- Insulates one coil side from the iron in a 200 V class servo motor. A cut-out trips at 130 °C.
- The slot, measured from the motor's axis: straight walls, each leaning 7.5°, 3.3 mm apart at radius 24. They run into a round bottom of radius 2.48 centred at radius 30.5. The slot is 61.5 mm long.
- Between radius 23 and 24, steel tooth tips narrow the slot to a mouth 2 mm wide. A separate wedge closes it from behind the tips, and slides in between the liner's walls.
- 33 turns of 0.75 mm wire are pushed in through the mouth, between the tips and then past the liner's edges. Every tenth of a millimetre costs copper room.
- Varnish later fills what gaps remain.
- 120,000 a year.

Polyester film is tough enough for wire to be dragged over it, and it folds hot. I take 0.25 mm. It is cut on a steel-rule die and folded over a form, which suits a flat strip with one bend.

The liner follows the slot's walls and round bottom with 0.03 mm left for varnish. It stays open at the mouth, so the wires can drop in. Both legs run right up to the tooth tips, at radius 24.03. No slot wall is left bare beside the opening, and the wedge finds film on both sides to lap against.

The liner does not cover the tooth tips, which stand 0.65 mm further in than the wall on each side, and their bare edges can scrape the enamel as the wire goes in. So a loose strip of the same film, as long as the liner, lines each side of the mouth during winding, from inside the liner's leg out into the bore. That leaves 1.5 mm for the 0.75 mm wire. Both strips are pulled out before the wedge goes in. They are the winder's tools and no part of the liner, so the model leaves them out.

It is 65.5 mm long, 2 mm beyond the iron at each end. Wire that bends out of the slot therefore passes over film and not over the sharp edge of the last sheet.

The model, in CadQuery:

```python
"""Slot liner."""

import math
import cadquery as cq

SHEET_T, SHEETS = 0.5, 123
STACK_L = SHEET_T * SHEETS
BORE_D = 46
SLOTS = 24
TOOTH = 3
TOOTH_TIP = 1
SLOT_CENTRE = 30.5  # of its round bottom
SLOT_PITCH = 360 / SLOTS
SLOT_R = SLOT_CENTRE * math.sin(math.radians(SLOT_PITCH / 2)) - TOOTH / 2
LINER_T, CUFF = 0.25, 2  # the liner runs up to the tooth tips; loose strips of film cover those during winding
VARNISH = 0.03


def polar(radius, angle):
    return radius * math.cos(math.radians(angle)), radius * math.sin(math.radians(angle))


def slot_wall(inset, along):
    """A point on the slot's +y wall, that far from its round bottom; the slot lies on +x."""
    u, v = polar(SLOT_R - inset, 90 + SLOT_PITCH / 2)
    du, dv = polar(along, SLOT_PITCH / 2)
    return SLOT_CENTRE + u - du, v - dv


def slot_leg(inset, front):
    """The length of the slot's straight wall, from its round bottom to that distance from the axis."""
    return (slot_wall(inset, 0)[0] - front) / math.cos(math.radians(SLOT_PITCH / 2))


def slot_shape(inset, front):
    """The slot's pear, that far inside its wall, up to that distance from the axis."""
    (u0, v0), (u1, v1) = slot_wall(inset, slot_leg(inset, front)), slot_wall(inset, 0)
    return (
        cq.Workplane("XY")
        .moveTo(u1, -v1)
        .threePointArc((SLOT_CENTRE + SLOT_R - inset, 0), (u1, v1))
        .lineTo(u0, v0)
        .lineTo(u0, -v0)
        .close()
    )


SLOT_FRONT = BORE_D / 2 + TOOTH_TIP
FILM_FRONT = SLOT_FRONT + VARNISH

liner = (
    slot_shape(VARNISH, FILM_FRONT)
    .extrude(STACK_L / 2 + CUFF, both=True)
    .cut(slot_shape(VARNISH + LINER_T, FILM_FRONT - 1).extrude(STACK_L / 2 + CUFF, both=True))
)

result = liner
```
